In a dry-type transformer coil, this layer separates the 90 V winding inside from the 480 V winding outside, and has to hold when a 10 kV impulse strikes. It lies on sticks that keep a 10 mm air duct open all round the inner winding, on a rounded rectangle of 149 x 244 mm with 33 mm corners, and the outer winding's wire is wound straight onto it. Both windings are 332 mm high and sit midway in a coil 356 mm high, whose ends are pressed between blocks; the windings may reach 165 °C, and 900 coils are made a year.

The air duct insulates too, but air can spark over, so the solid layer should stand the whole impulse by itself. I wrap aramid paper over the sticks to a thickness of 1 mm. That leaves 10 kV/mm on it at worst, which this paper can take, and with several wraps a flaw in one is covered by the next. The complete coil still has to pass an impulse test.

Paper also suits the place: it withstands 165 °C, follows the rounded corners and needs no mould. The baked varnish later bonds it to the winding outside.

The barrier is 356 mm high, the full height of the coil, so it stands 12 mm past both windings at each end. Away from the leads, a spark from winding to winding has to go 12 mm along it, 1 mm across its edge and about 16 mm slantwise through the duct, 29 mm in all. If it stopped level with the windings, only 11 mm would be left.

CAD program (build123d, mm):

```python
"""Barrier."""

from build123d import *

LEG_W = 85
STACK = 138
WINDING_H, COLLAR_H = 332, 12
COIL_H = WINDING_H + 2 * COLLAR_H
DUCT = 10
TUBE_T = 2
BARRIER_T = 1
WEDGE_T = 3
TUBE_PLAY, TUBE_CORNER = 2, 3
SECONDARY_BUILD = 18
TUBE_IN = (LEG_W / 2 + TUBE_PLAY, STACK / 2 + WEDGE_T)
COIL_FLAT = TUBE_IN[0] - TUBE_CORNER
TUBE_OUT = (TUBE_IN[0] + TUBE_T, TUBE_IN[1] + TUBE_T)
SECONDARY_IN = (TUBE_OUT[0], TUBE_OUT[1] + DUCT)
SECONDARY_OUT = (SECONDARY_IN[0] + SECONDARY_BUILD, SECONDARY_IN[1] + SECONDARY_BUILD + DUCT)
BARRIER_IN = (SECONDARY_OUT[0] + DUCT, SECONDARY_OUT[1] + DUCT)
PRIMARY_IN = (BARRIER_IN[0] + BARRIER_T, BARRIER_IN[1] + BARRIER_T)


def coil_ring(inner, outer):
    """Plan of the room between two contours of the coil."""
    with BuildSketch() as plan:
        RectangleRounded(2 * outer[0], 2 * outer[1], outer[0] - COIL_FLAT)
        RectangleRounded(2 * inner[0], 2 * inner[1], inner[0] - COIL_FLAT, mode=Mode.SUBTRACT)
    return plan.sketch


plan = coil_ring(BARRIER_IN, PRIMARY_IN)
height = COIL_H

with BuildPart() as part:
    extrude(plan, height)

result = part.part
```
